The spindle of a soldering robot's head stands on this floor, which hangs from the head's 8 mm back plate. Datum: foot of the plate's rear face, on its centreline; y is negative forwards.

- Back plate: M4 screws at x ±19 and 3 mm pins at x ±29, all at z 5.
- A removable cover surrounds the floor: inner walls at x ±45.8 and y −115.8, corner radius 5.
- Spindle housing, 51.95 mm across, at (−18, −75), its foot at z 9; four M3 threads on the diagonals at radius 22.25. A 28 mm collar turns inside it, down to z 8.
- Standing at z 10, with M4 threads: motor posts at (19, −61) and (36, −61); a stop post at (−25.2, −108.5) and (−16.8, −108.5).
- A lift may strike down at (−18, −25) with 500 N.
- The spindle must stay parallel to the back plate.
- 300 a year.

Everything here depends on one flat face being square to the rear edge, so I mill the floor from 6061 plate, 10 mm thick and 90 mm wide. It ends 0.8 mm short of the cover's walls at the sides and 0.5 at the front, with the cover's corner radius, so the cover slides off freely.

The housing sits in a 52 mm recess, only 1 mm deep. That centres it and still leaves 9 mm of plate for its screws. A 30 mm hole lets the collar turn with 1 mm around it.

All posts are screwed from below, with sunk heads, so the underside stays smooth above the moving tool.

The rear edge has two M4 threads, 14 mm deep, and two pin holes. When the lift strikes, 500 N acts 17 mm ahead of the joint. With 5 mm from screw line to lower edge, the screws must pull 500 × 17 / 5 = 1,700 N. The blow falls in line with the left one, which takes nearly all of it; M4 holds that. The pins keep the floor from slipping down.

The part in CadQuery (millimetres):

```python
"""Head floor."""

import math
import cadquery as cq


def both(half, middle=0):
    return middle - half, middle + half


def grid(us, vs):
    return [(u, v) for u in us for v in vs]


def polar(radius, degrees):
    return radius * math.cos(math.radians(degrees)), radius * math.sin(math.radians(degrees))


PITCH = {4: 0.7}
CLEAR = {3: 3.4, 4: 4.5}
SPOT = {3: 6.1, 4: 7.6}
PANEL_T = 1.2
WEB_T = 8
HEAD_W = 90
HEAD_FLOOR_T = 10
HOOD_FRONT = -117
HOOD_R = 5
SHAFT = (-18, -75)
FLOOR_SCREWS, FLOOR_DOWELS = grid(both(19), [5]), grid(both(29), [5])
DOWEL_D = 3
HOUSING_D = 52
HOUSING_Z = 9
HOUSING_SCREWS = [polar(22.25, 45 + 90 * k) for k in range(4)]
R_POSTS = grid((19, 36), [-61])
R_STOP_SCREWS = grid(both(4.2, -3), [-33.5])


def drill(body, points, d, depth):
    """Blind holes with a drill point, into the back face at points (x, z)."""
    tool = (
        cq.Workplane("XY")
        .polyline([(0, 0), (d / 2, 0), (d / 2, -depth), (0, -depth - 0.3 * d)])
        .close()
        .revolve(360, (0, 0), (0, 1))
    )
    for x, z in points:
        body = body.cut(tool.translate((x, -WEB_T, z)))
    return body


def tap(body, points, size, depth):
    """A blind tapped hole, drilled two pitches deeper than its thread."""
    body = drill(body, points, round(size - PITCH[size] + 0.01, 1), depth + 2 * PITCH[size])
    back = cq.Workplane("XZ", origin=(0, -WEB_T, 0))
    return body.cut(back.pushPoints(points).circle(size / 2).extrude(depth))


def counterbore(body, points, size, sunk, centre=(0, 0)):
    """Through holes with their heads sunk into the underside."""
    under = cq.Workplane("XY", origin=(*centre, 0)).pushPoints(points)
    return (
        body
        .cut(under.circle(CLEAR[size] / 2).extrude(HEAD_FLOOR_T))
        .cut(
            cq.Workplane("XY", origin=(*centre, 0))
            .pushPoints(points)
            .circle(SPOT[size] / 2)
            .extrude(sunk)
        )
    )


front = HOOD_FRONT + PANEL_T + 0.5
part = (
    cq.Workplane("XY", origin=(0, front, 0))
    .box(HEAD_W, -WEB_T - front, HEAD_FLOOR_T, centered=(True, False, False))
    .edges("|Z and <Y")
    .fillet(HOOD_R)
)
part = part.cut(
    cq.Workplane("XY", origin=(*SHAFT, HOUSING_Z))
    .circle(HOUSING_D / 2)
    .extrude(HEAD_FLOOR_T - HOUSING_Z)
)
part = part.cut(cq.Workplane("XY", origin=(*SHAFT, 0)).circle(30 / 2).extrude(HEAD_FLOOR_T))
part = counterbore(part, HOUSING_SCREWS, 3, 3.2, centre=SHAFT)
part = counterbore(part, R_POSTS, 4, 4.2)
part = counterbore(part, R_STOP_SCREWS, 4, 4.2, centre=SHAFT)
part = tap(part, FLOOR_SCREWS, 4, 14)
part = drill(part, FLOOR_DOWELS, DOWEL_D, 8)

result = part
```
